- Houses an air cylinder and carries two levers and a finger rail.
- Datum: rear face centre; Z forward, X to the ports, Y across; mm.
- Piston: head 19.85, rod 9.91. Rear air space starts at Z 8.7; seal groove travels Z 14.0–21.9; landing at Z 24.4. Rod seal 10×14×2.8.
- Cap: 20.94 rim from Z 4.0, 20° cone, O-ring 20.6 across; circlip 21×1 behind.
- Levers: shafts 4×27.5 along Y at X ±13, Z 46.8; hubs 10.1 long; 9.3 rod end between.
- Rail seats at Z 52.8: M2.5 at X ±18, Y ±10.3; 2.5 dowels at (12.5, −10.3), (−12.5, 10.3).
- Machine: M5 through at X ±15, Z 29; rear M5 at ±(16, 9), 21 spigot, 4 pin at (−16.8, 7.5); M5 in −X face at Y ±9.3, Z 35.
- Two M5 ports; round 4 mm switches.
- 0.7 MPa; 30,000 a year.

Switches must slide in beside the piston, so the section carries four round grooves with narrow mouths, and extrusion in 6063 forms them free of machining. They leave 1.5 mm to the 20 mm bore. The 27.6 mm thickness just covers the shafts.

Hard anodising lets piston and rod run directly on the aluminium. The rod hole is 15 mm long, with the seal's groove near its rear.

Across the front, a 10.5 mm slot gives the hubs 0.4 mm of play, and a 13 mm round relief widens it around the rod's end. Each cheek is 8.55 mm thick, with a 3.97 mm hole that grips the 4 mm shaft.

The airways are 1.5 mm drillings at Z 9.8 and Z 23. The front one begins at Z 22.25, 0.3 mm beyond the seal groove's travel. A 20° cone with R1.5 edges seats the cap and squeezes its O-ring in gradually.

CAD program (CadQuery, mm):

```python
"""Body."""

import math
import cadquery as cq

M2_5 = (2.5, 0.45, 2.05)
M5 = (5, 0.8, 4.2)
LEAD_IN = 0.3  # chamfer at the mouths of holes
TAP_LEAD, RUN_OUT = 2, 1.5  # pitches: the bottoming tap's lead beyond the full thread, and the plain hole under its tip
REAM_STOCK, REAM_RUN_OUT = 0.2, 0.5  # a reamed hole is drilled so much smaller, and so much deeper
BODY_L, BODY_W, BODY_T, BODY_R = 52.8, 42, 27.6, 1
SWITCH_D, SWITCH_MOUTH, SWITCH_X, SWITCH_Y = 4.2, 3.5, 7, 11.7  # grooves for round 4 mm magnetic switches
SIDE_MOUTH, SIDE_W, SIDE_LIP, SIDE_DEPTH = 5.6, 6.2, 4.3, 9  # the deep groove in each narrow face
DIE_R = 0.4
SLOT_W, SLOT_DEPTH, RELIEF_D = 10.5, 13, 13  # room for the levers and the rod's end
THROUGH_PITCH, THROUGH_Z = 30, 29
REAR_HOLES, REAR_THREAD = [(16, 9), (-16, -9)], 10
LOCATOR_AT, LOCATOR_D, LOCATOR_DEPTH = (-16.8, 7.5), 4, 4  # 4 H9, for an ISO 2338 pin
FLANK_PITCH, FLANK_Z, FLANK_THREAD = 18.6, 35, 8  # in the far narrow face
PORT_OPEN, PORT_SHUT = (-7.6, 9.8), (7.6, 23)  # Y, Z
PORT_THREAD, AIRWAY_D, AIRWAY_DEPTH = 5.5, 1.5, 16  # full thread, for M5 fittings with studs to 5 long
BORE_D, ROD_D = 20, 10
RECESS_D, RECESS_DEPTH, MOUTH_ANGLE = 21, 3, 30  # 21 H9 centring recess
CLIP_T, CLIP_GROOVE_D, CLIP_GROOVE_W = 1, 22, 1.1  # DIN 472, 21 x 1
CAP_T = 4.7
CAP_FLOAT = 0.1
SEAT_ANGLE, SEAT_R = 20, 1.5  # the cone that seats the cap, and its rounded edges: the ISO 3601-2 lead-in for O-ring and piston seal
CAP_LAND = 0.8
CAP_GROOVE_W = 2
GLAND_Z, GLAND_D, GLAND_W = 27, 14, 3  # the rod seal's groove
BOSS_H = 1.3
LAND = 1
MAGNET_GROOVE_W = 2
SEAL_GROOVE_W = 2.5
BUMPER_T = 1.5
PIN_PRESS = 0.02
SHAFT_X = 13
SHAFT_Z = 46.8
SHAFT_D = 4
SHAFT_PRESS = 0.03
KNOB_ARM = 13.2
KNOB_OUT = 2.5  # open, the knob stands so far outside its shaft, with the forks and the rod's tip clear of the rail
SCREW_X, SCREW_Y = 18, 10.3
RAIL_THREAD = 6.5
DOWELS = [(12.5, -SCREW_Y), (-12.5, SCREW_Y)]
DOWEL_D = 2.5
DOWEL_HOLE = 2.7
FINGER_STROKE = 5
OVERTRAVEL = 0.2  # each finger runs so far past both rated ends, and so reaches them with play and tolerances
FINGER_TRAVEL = FINGER_STROKE + 2 * OVERTRAVEL
KNOB_IN = FINGER_TRAVEL - KNOB_OUT
SWING_IN, SWING_OUT = math.degrees(math.asin(KNOB_IN / KNOB_ARM)), math.degrees(math.asin(KNOB_OUT / KNOB_ARM))  # from upright
PIN_Z = SHAFT_Z - SHAFT_X * math.tan(math.radians(SWING_IN))
PISTON_STROKE = SHAFT_Z + SHAFT_X * math.tan(math.radians(SWING_OUT)) - PIN_Z
CAP_Z = RECESS_DEPTH + CLIP_T
PISTON_Z = CAP_Z + CAP_T
SEAT_SLOPE = math.tan(math.radians(SEAT_ANGLE))
SEAT_L = (RECESS_D - BORE_D) / 2 / SEAT_SLOPE
CAP_GROOVE_AT = CAP_T - CAP_LAND - CAP_GROOVE_W
CAP_RIM_L = CAP_GROOVE_AT - SEAT_L
SEAT_Z = CAP_Z + CAP_RIM_L + CAP_FLOAT
MAGNET_AT = BOSS_H + LAND  # these three from the piston's rear end
SEAL_AT = MAGNET_AT + MAGNET_GROOVE_W + LAND
HEAD_END = SEAL_AT + SEAL_GROOVE_W + LAND
BORE_END = PISTON_Z + HEAD_END + BUMPER_T + PISTON_STROKE
SCREWS = [(i * SCREW_X, j * SCREW_Y) for i, j in ((1, 1), (-1, 1), (-1, -1), (1, -1))]


def plain_hole(body, places, d, depth, lead_in=LEAD_IN):
    """A hole with a chamfered mouth at each of the places."""
    return body.pushPoints(places).cskHole(d, d + 2 * lead_in, 90, depth)


def reamed_hole(body, places, d, depth):
    """A blind reamed hole, with the drill's hole running on under it."""
    body = plain_hole(body, places, d, depth)
    return body.pushPoints(places).hole(round(d - REAM_STOCK, 1), depth + REAM_RUN_OUT)


def tapped_hole(body, places, thread, depth):
    """A blind thread, full to depth: it and the tap's lead are at the major diameter, and the tap drill's hole runs on under them."""
    d, pitch, core = thread
    body = plain_hole(body, places, d, depth + TAP_LEAD * pitch)
    return body.pushPoints(places).hole(core, depth + (TAP_LEAD + RUN_OUT) * pitch)


def facing(normal, points):
    """Places for holes in a face that looks along normal."""
    return [cq.Plane(cq.Vector(*point), None, cq.Vector(*normal)).location for point in points]


def is_lip(edge):
    """Whether an edge along the extrusion is at the mouth of a groove."""
    x, y = abs(edge.Center().x), abs(edge.Center().y)
    switch_lip = math.isclose(y, BODY_T / 2, abs_tol=1e-5) and x < SWITCH_X + SWITCH_D
    side_lip = math.isclose(x, BODY_W / 2, abs_tol=1e-5) and y < SIDE_W
    return switch_lip or side_lip


def body_section():
    """The extrusion, with four switch grooves and two side grooves."""
    side_grooves = (
        cq.Workplane()
        .rarray(BODY_W - SIDE_LIP - SIDE_DEPTH, 1, 2, 1)
        .rect(SIDE_DEPTH - SIDE_LIP, SIDE_W)
        .extrude(BODY_L)
        .edges("|Z")
        .fillet(2 * DIE_R)
    )
    return (
        cq.Workplane()
        .rect(BODY_W, BODY_T)
        .extrude(BODY_L)
        .edges("|Z")
        .fillet(BODY_R)
        .rarray(2 * SWITCH_X, BODY_T, 2, 2)
        .rect(SWITCH_MOUTH, SWITCH_D)
        .cutBlind(BODY_L)
        .rarray(2 * SWITCH_X, 2 * SWITCH_Y, 2, 2)
        .circle(SWITCH_D / 2)
        .cutBlind(BODY_L)
        .rarray(BODY_W, 1, 2, 1)
        .rect(SIDE_LIP + SIDE_DEPTH, SIDE_MOUTH)
        .cutBlind(BODY_L)
        .cut(side_grooves)
        .edges("|Z")
        .filter(is_lip)
        .fillet(DIE_R)
    )


# recess, cap seat, bore and rod guide
bore = (
    cq.Workplane("XZ")
    .polyline([
        (0, 0),
        (RECESS_D / 2 + LEAD_IN, 0),
        (RECESS_D / 2, LEAD_IN / math.tan(math.radians(MOUTH_ANGLE))),
        (RECESS_D / 2, SEAT_Z),
        (BORE_D / 2, SEAT_Z + SEAT_L),
        (BORE_D / 2, BORE_END),
        (ROD_D / 2 + LEAD_IN, BORE_END),
        (ROD_D / 2, BORE_END + LEAD_IN),
        (ROD_D / 2, BODY_L),
        (0, BODY_L),
    ])
    .close()
    .revolve(360, (0, 0, 0), (0, 1, 0))
    .edges("%CIRCLE")
    .filter(lambda e: CAP_Z < e.Center().z < PISTON_Z)
    .fillet(SEAT_R)
)
clip_groove = cq.Workplane(origin=(0, 0, RECESS_DEPTH)).circle(CLIP_GROOVE_D / 2).extrude(CLIP_GROOVE_W)
gland = cq.Workplane(origin=(0, 0, GLAND_Z)).circle(GLAND_D / 2).extrude(GLAND_W)

# lever slot, with a lead-in for the hubs at each side
mouth, cheek = BODY_W / 2, SLOT_W / 2
slot = (
    cq.Workplane(origin=(0, 0, BODY_L))
    .polyline([
        (mouth + LEAD_IN, cheek + 2 * LEAD_IN),
        (mouth - LEAD_IN, cheek),
        (-mouth + LEAD_IN, cheek),
        (-mouth - LEAD_IN, cheek + 2 * LEAD_IN),
        (-mouth - LEAD_IN, -cheek - 2 * LEAD_IN),
        (-mouth + LEAD_IN, -cheek),
        (mouth - LEAD_IN, -cheek),
        (mouth + LEAD_IN, -cheek - 2 * LEAD_IN),
    ])
    .close()
    .extrude(-SLOT_DEPTH)
    .moveTo(0, 0)
    .circle(RELIEF_D / 2)
    .extrude(-SLOT_DEPTH)
)

body = body_section().cut(bore).cut(clip_groove).cut(gland).cut(slot)

body = tapped_hole(body, facing((0, 0, 1), [(x, y, BODY_L) for x, y in SCREWS]), M2_5, RAIL_THREAD)
body = reamed_hole(body, facing((0, 0, 1), [(x, y, BODY_L) for x, y in DOWELS]), DOWEL_D - PIN_PRESS, DOWEL_HOLE)

for side in (1, -1):  # both broad faces
    through = facing((0, side, 0), [(i * THROUGH_PITCH / 2, side * BODY_T / 2, THROUGH_Z) for i in (1, -1)])
    body = plain_hole(body, through, M5[0], BODY_T / 2)
    shafts = facing((0, side, 0), [(i * SHAFT_X, side * BODY_T / 2, SHAFT_Z) for i in (1, -1)])
    body = plain_hole(body, shafts, SHAFT_D - SHAFT_PRESS, BODY_T / 2)

# where the shafts enter the second cheek
shafts = facing((0, 1, 0), [(i * SHAFT_X, -SLOT_W / 2, SHAFT_Z) for i in (1, -1)])
body = plain_hole(body, shafts, SHAFT_D - SHAFT_PRESS, (BODY_T - SLOT_W) / 2)

body = tapped_hole(body, facing((0, 0, -1), [(x, y, 0) for x, y in REAR_HOLES]), M5, REAR_THREAD)
body = reamed_hole(body, facing((0, 0, -1), [(*LOCATOR_AT, 0)]), LOCATOR_D, LOCATOR_DEPTH)

flank = facing((-1, 0, 0), [(-BODY_W / 2, j * FLANK_PITCH / 2, FLANK_Z) for j in (1, -1)])
body = tapped_hole(body, flank, M5, FLANK_THREAD)

ports = facing((1, 0, 0), [(BODY_W / 2, *port) for port in (PORT_OPEN, PORT_SHUT)])
body = tapped_hole(body, ports, M5, PORT_THREAD)
body = body.pushPoints(ports).hole(AIRWAY_D, AIRWAY_DEPTH)

result = body
```
